At the end of its outward stroke, a steering ram must stop softly. Design the cushion: one per drive, 2,000 a year.

Measure from the floor of its seat in the nose cap. The seat is 40 mm across and 2 mm deep. A 30 mm rod slides through the middle, and the tube round the cushion has a bore of 44.5 mm. A steel washer, 38.5 mm across, comes along the rod, and the stroke ends with its face 8 mm from the floor. If it went 6 mm further, parts inside the ram would meet.

The motor can press with 4,700 N. A stop at full speed brings an estimated 8 J, mostly from the motor's rotor. The place is greasy and damp and can reach 70 °C. The cushion must stay in its seat when the ram draws back.

The stop must take 8 J within 6 mm of travel, then stand 4,700 N. A plain ring of polyurethane, 90 Shore A, does this and resists grease. It must be a polyether grade, as polyester grades break down in warm damp. It is moulded in one piece.

It is 8 mm thick, to meet the washer where the stroke ends. The bore is 31 mm, which clears the rod by 0.5 mm before fitting. The tight seat closes it there to about 30.7 mm, which still leaves about 0.3 mm. The washer then presses on the ring from 31.2 to 38.5 mm: 4,700 / 400 = 12 MPa. I expect the 8 J to squeeze it by about 2.5 mm, which a test should confirm.

Rubber moves aside rather than shrinking, so it needs space. About 2 mm is left all round to the tube.

The outside is 40.3 mm, 0.3 mm over its seat, so it stays in by its own grip. Both walls have 0.6° of draft, with the wide end on the seat's floor.

The part in OpenSCAD (millimetres):

```openscad
// Front buffer.

$fn = 96;

FRONT_BUFFER = [31, 40];
BUFFER_T = 8;
BUFFER_GRIP = 0.3;
MOULD_DRAFT = 0.6;

// The section of a round piece, from corners [diameter, z].
module half_section(corners) {
    polygon([for (c = corners) [c[0] / 2, c[1]]]);
}

// A buffer, standing on the floor of its seat.
module buffer_ring(bore, seat) {
    d = seat + BUFFER_GRIP;
    lean = 2 * BUFFER_T * tan(MOULD_DRAFT);
    rotate_extrude()
        half_section([[bore, 0], [d, 0], [d - lean, BUFFER_T], [bore + lean, BUFFER_T]]);
}

buffer_ring(FRONT_BUFFER[0], FRONT_BUFFER[1]);
```
